- Grips one long edge of a phone, 7 to 10 mm thick, and carries a clip-on camera.
- Datum: pinion's axis, y toward this jaw, z toward the screen. Positions are for a 71 mm phone; the jaw slides from −10 to +11.5 mm.
- Phone: back at z = 18.55, edge at y = 35.5, on a 34 × 6.5 × 1 mm rubber pad.
- Pinion: module 0.5, 18 teeth, z = 13.6 to 16; rack at +x.
- Spring: 4.2 mm, on a 2 mm rod at x = −14.4, z = 13.8; pushes inward at y = −12 with 7 to 13 N. Its other end bears on the clamp's post, 4.2 mm wide, at y = 22.8 to 25.6, which stands in the leg's slot.
- Body's end wall: y = 26.35; openings x = −18.7 to −10.1 above z = 10.5, and 3.7 to 8.6 above 13.5.
- Inside the body: rails at z = 10.5 under the wider leg and the clamp's face at z = 16.2 over both legs guide the jaw up and down, ribs at x = −9.95 and 8.55 sideways. A stop at y = 0, x = −21 to −18.75, meets the lug on the wider leg at +11.5 mm.
- Camera, 15 g, on the face y = 41.5: dovetails at x = ±8 (root 2.8, height 1.8, flanks 25°, 9.5 mm long, narrowing by 0.7° a side toward the tip), entering along +z to z = 23.7; magnets 4 × 2 mm at x = ±14, z = 23.2; contact block 9 × 2.5 × 2.6 mm at z = 18.55, with four leads.
- 60,000 a year.

Rack, spring leg, claws and camera seat come out of one mould, in glass-filled nylon for stiff legs and teeth. Side cores form the hollow under the claws and the outer face.

The phone presses about 9 mm above the legs, so 13 N tips the jaw with 0.12 N m. The legs reach back to y = −14.5. Even fully open, 29 mm of them stay inside the end wall, and the guides carry about 4 N up and down. The spring also pulls 14.4 mm to one side of the phone's middle, which twists the jaw with 0.19 N m and adds about 6.5 N sideways. Both are light for greased nylon.

The spring lies in a slot right through the wider leg, whose end wall has a notch that drops over the rod.

Two claws, about 7 mm wide at the ends of the 42 mm jaw, reach about 2 mm over the phone. Their undersides slope from z = 27.5, and a 10 mm phone still passes under them.

The outer face has dovetail slots, which taper like the camera's dovetails and leave them 0.12 mm of play a side once home, and pockets for magnets and contacts. The leads lie in a slot behind it.

CAD program (FreeCAD, mm):

```python
"""Lower jaw."""

import math
import FreeCAD as App
import Part
from FreeCAD import Vector

DRAFT = 0.7  # on moulded walls
PHONE_W = 71
RUBBER_T = 1
SQUEEZE = 0.15
JAW_W, CLAW_W, CLAW_TOP, JAW_BACK, JAW_OUT = 42, 7.5, 33, 10.6, 41.5
SADDLE_W, SADDLE_Z, STEP_Z = 17, 25.8, 28.4
JAW_Y = PHONE_W / 2 + RUBBER_T - SQUEEZE
MODULE, PINION_TEETH, RACK_Z, RACK_BACK, SLIDE_TOP, LEG_TIP = 0.5, 18, 13.6, 8.4, 16, -14.5  # racks, legs and rods run in silicone grease
PINION_R = MODULE * PINION_TEETH / 2
SPRING_X = 14.4
SPRING_Z = 13.8
SPRING_FROM = -12
SPRING_ROD_D = 2
TRACKER_Z = 14.2
TRACKER_BOARD_Z = 5.6
MAGNET_D, MAGNET_T, MAGNET_X, MAGNET_Z = 4, 2, 14, 9
DOVETAIL_X, DOVETAIL_W, DOVETAIL_H, DOVETAIL_L = 8, 2.8, 1.8, 9.5  # the camera slides on from behind, toward +z
CONTACT_W = 9
CONTACT_H = 2.5
PADS_T = 2.6
CONTACT_Z, WIRE_SLOT = TRACKER_BOARD_Z - CONTACT_H / 2, (37.3, 38.6)


def rect(x0, x1, y0, y1):
    return [(x0, y0), (x1, y0), (x1, y1), (x0, y1)]


def oval(length, width, x, z, y0, y1, turn=0):
    """A slot in x and z, extruded from y0 to y1."""
    r = width / 2
    a = length / 2 - r
    wire = Part.Wire([
        Part.LineSegment(Vector(x - a, y0, z - r), Vector(x + a, y0, z - r)).toShape(),
        Part.Arc(Vector(x + a, y0, z - r), Vector(x + a + r, y0, z), Vector(x + a, y0, z + r)).toShape(),
        Part.LineSegment(Vector(x + a, y0, z + r), Vector(x - a, y0, z + r)).toShape(),
        Part.Arc(Vector(x - a, y0, z + r), Vector(x - a - r, y0, z), Vector(x - a, y0, z - r)).toShape(),
    ])
    solid = Part.Face(wire).extrude(Vector(0, y1 - y0, 0))
    return solid.rotated(Vector(x, y0, z), Vector(0, 1, 0), turn) if turn else solid


def outline(points):
    return Part.makePolygon([*points, points[0]])


def inset(points, distance):
    """The corners after every side has moved inward by the distance."""
    area = sum(a.x * b.y - a.y * b.x for a, b in zip(points, [*points[1:], points[0]]))
    up = Vector(0, 0, 1 if area > 0 else -1)
    moved = []
    for i, p in enumerate(points):
        n0 = up.cross((p - points[i - 1]).normalize())
        n1 = up.cross((points(i + 1) if callable(points) else points[(i + 1) % len(points)]) - p).normalize()
        moved.append(p + (n0 + n1) * (distance / (1 + n0.dot(n1))))
    return moved


def raised(points, z0, z1, draft=0):
    """The outline at z0, extruded to z1; with draft it narrows on the way."""
    start = [Vector(x, y, z0) for x, y in points]
    rise = Vector(0, 0, z1 - z0)
    if not draft:
        return Part.Face(outline(start)).extrude(rise)
    end = [p + rise for p in inset(start, abs(z1 - z0) * math.tan(math.radians(draft)))]
    return Part.makeLoft([outline(start), outline(end)], True, True)


def jaw_front():
    """Two claws, a step beside each, and the saddle between them."""
    w = JAW_W / 2
    right = [(SADDLE_W / 2, SADDLE_Z + 1.1), (SADDLE_W / 2 + 0.4, STEP_Z), (w - CLAW_W - 1.6, STEP_Z), (w - CLAW_W, CLAW_TOP + 0.1), (w - 0.4, CLAW_TOP + 0.1), (w, SLIDE_TOP), (w - 2, JAW_BACK - 0.1)]
    points = [Vector(x, 0, z) for x, z in [*right, *[(-x, z) for x, z in right[::-1]]]]
    saddle = Part.Arc(points[-1], Vector(0, 0, SADDLE_Z), points[0]).toShape()
    return Part.Face(Part.Wire([*Part.makePolygon(points).Edges, saddle]))


def jaw_bar():
    w = JAW_W / 2
    back = [(JAW_OUT, 27), (JAW_OUT, JAW_BACK + 3), (JAW_OUT - 2, JAW_BACK)]
    side = [(JAW_Y, JAW_BACK), (JAW_Y + 0.05, SLIDE_TOP), (JAW_Y, 27.5), (JAW_Y - 2.8, CLAW_TOP - 1.2), (JAW_Y - 2.8, CLAW_TOP), (JAW_OUT - 0.1, CLAW_TOP), *back]
    bar = Part.Face(outline([Vector(-w - 1, y, z) for y, z in side])).extrude(Vector(JAW_W + 2, 0, 0))
    bar = bar.common(jaw_front().extrude(Vector(0, 50, 0)))
    for s in (-1, 1):  # facets narrow the claws outward
        bar = bar.cut(raised([(s * x, y) for x, y in ((w - 0.2, JAW_Y - 3.5), (w - 2.2, JAW_OUT + 3), (w + 6, JAW_OUT + 3), (w + 6, JAW_Y - 3.5))], CLAW_TOP, SADDLE_Z, 15))
    bar = bar.removeSplitter()
    return bar.makeFillet(0.4, [e for e in bar.Edges if e.CenterOfMass.z > CLAW_TOP - 0.001])


def rod_notch():
    """Drops over the spring's rod."""
    return oval(7, SPRING_ROD_D + 0.4, -SPRING_X, SPRING_Z + 3.5 - SPRING_ROD_D / 2 - 0.2, LEG_TIP - 1, SPRING_FROM + 1, 90)


def dovetail(play=0.0):
    """Rises toward +y from its root at y = 0."""
    root, crest = DOVETAIL_W / 2 + 1.15 * play, DOVETAIL_W / 2 + DOVETAIL_H * math.tan(math.radians(25)) + 1.6 * play
    return [(-root, -0.5), (root, -0.5), (root, 0), (crest, DOVETAIL_H + play), (-crest, DOVETAIL_H + play), (-root, 0)]


def seat_pockets():
    """In the lower jaw's outer face: magnets, the contact pads with their leads' window, and coring."""
    z = TRACKER_Z + CONTACT_Z
    window = JAW_OUT - WIRE_SLOT[1] + 0.15
    return [*[Part.makeCylinder((MAGNET_D + 0.06) / 2, MAGNET_T, Vector(s * MAGNET_X, JAW_OUT, TRACKER_Z + MAGNET_Z), Vector(0, -1, 0)) for s in (-1, 1)],
            Part.makeBox(CONTACT_W + 0.1, PADS_T, CONTACT_H + 0.1, Vector(-CONTACT_W / 2 - 0.05, JAW_OUT - PADS_T, z - CONTACT_H / 2 - 0.05)),
            Part.makeBox(CONTACT_W - 1.6, window, 1.4, Vector(0.8 - CONTACT_W / 2, JAW_OUT - window, z - 0.7)),
            *[oval(7, 2.6, s * (MAGNET_X + 1), 17.4, JAW_OUT, JAW_OUT - 2) for s in (-1, 1)],
            oval(8, 2.6, 0, 22.8, JAW_OUT, JAW_OUT - 2.8)]


pitch, flank = math.pi * MODULE, math.tan(math.radians(20))
half = pitch / 4 - 0.04
teeth = [(PINION_R + dx, (k + 0.5) * pitch + s * (half + dx * flank)) for k in range(-9, 8) for s, dx in ((-1, 1.25 * MODULE), (-1, -MODULE), (1, -MODULE), (1, 1.25 * MODULE))]

part = jaw_bar().multiFuse([
    raised([(RACK_BACK, LEG_TIP), (teeth[0][0], LEG_TIP), *teeth, (teeth[-1][0], JAW_Y + 1), (RACK_BACK, JAW_Y + 1)], SLIDE_TOP, RACK_Z),  # rack
    raised(rect(-SPRING_X - 4.25, -SPRING_X + 4.25, LEG_TIP, JAW_Y + 1), SLIDE_TOP, JAW_BACK, DRAFT),  # spring leg
    raised(rect(-SPRING_X - 5.4, -SPRING_X - 3, LEG_TIP, LEG_TIP + 3), SLIDE_TOP, SLIDE_TOP - 2.5),
]).removeSplitter()
part = part.cut(raised(rect(-SPRING_X - 2.35, -SPRING_X + 2.35, SPRING_FROM - 0.04, JAW_Y - 0.5), JAW_BACK, SLIDE_TOP, 0.5))
part = part.cut(rod_notch())
for s in (-1, 1):
    part = part.cut(raised([(s * DOVETAIL_X - x, JAW_OUT - y) for x, y in dovetail(0.16)], JAW_BACK, TRACKER_Z + DOVETAIL_L, DRAFT))
for pocket in seat_pockets():
    part = part.cut(pocket)
part = part.cut(raised(rect(-SPRING_X - 2, CONTACT_W / 2 - 0.5, *WIRE_SLOT), JAW_BACK, TRACKER_Z + CONTACT_Z + 0.8, 0.6))  # the wires lie in it, potted
part = part.cut(raised(rect(-SPRING_X - 2.2, -SPRING_X - 0.6, JAW_Y - 1, WIRE_SLOT[0] + 0.5), JAW_BACK, JAW_BACK + 1.8))

result = part.removeSplitter()
Part.show(result)
```
